The lid of a small pump box needs a smooth front that hides its screw-post cores and still shows four indicator lamps. Taking the lid's centre as datum, the recess for it is 105 x 67 mm with R16.5 corners and 1.6 mm deep; keys 10 mm across stand within its thickness at x = 38 and y = -16, 0 and 16 mm, and the lamps sit at x = 27 between y = -6 and 6. It is stuck down, wiped clean and handled daily, and 20,000 a year are planned.

Hiding the cores while letting lamps shine through calls for a tinted, clear material. Smoked polycarbonate does both without windows or printing, and it resists cracking when the box is knocked.

The part is flat, so a steel-rule die cuts outline and holes in one stroke, with no mould to pay for.

The outline is 104.4 x 66.4 mm with R16.2 corners, which leaves 0.3 mm all round in the recess. At 1.5 mm thick, the panel leaves 0.1 mm of the recess's depth for the adhesive and the sheet's tolerance. On a clear transfer tape of 0.05 mm it lies 0.05 mm below the rim, and sheet of up to 1.55 mm does not stand above it. Ordinary 1.5 mm sheet may be 10% over, or 1.65 mm, and would stand 0.1 mm above the rim. The order must therefore set 1.55 mm as the upper limit, and each sheet must be gauged before it is cut; then the panel's edge cannot be caught or peeled.

Three 11 mm holes give each key 0.5 mm of clearance all round. This absorbs the error in sticking the panel down, so a key does not rub. There are no holes for the lamps.

CAD program (CadQuery, mm):

```python
"""Top panel. Smoked and glossy; the four lamps shine through it."""

import cadquery as cq

BOX_L = 110
BOX_W = 72
BOX_R = 19
RIM_W = 2.5
PANEL_T = 1.5
KEY_X = 38
KEY_PITCH = 16
KEY_D = 10
KEYS = [(KEY_X, k * KEY_PITCH) for k in (-1, 0, 1)]

PANEL_INSET, PANEL_HOLE = RIM_W + 0.3, KEY_D + 1

panel = (
    cq.Workplane("XY")
    .rect(BOX_L - 2 * PANEL_INSET, BOX_W - 2 * PANEL_INSET)
    .extrude(PANEL_T)
    .edges("|Z")
    .fillet(BOX_R - PANEL_INSET)
)
holes = cq.Workplane("XY").pushPoints(KEYS).circle(PANEL_HOLE / 2).extrude(PANEL_T)

result = panel.cut(holes)
```
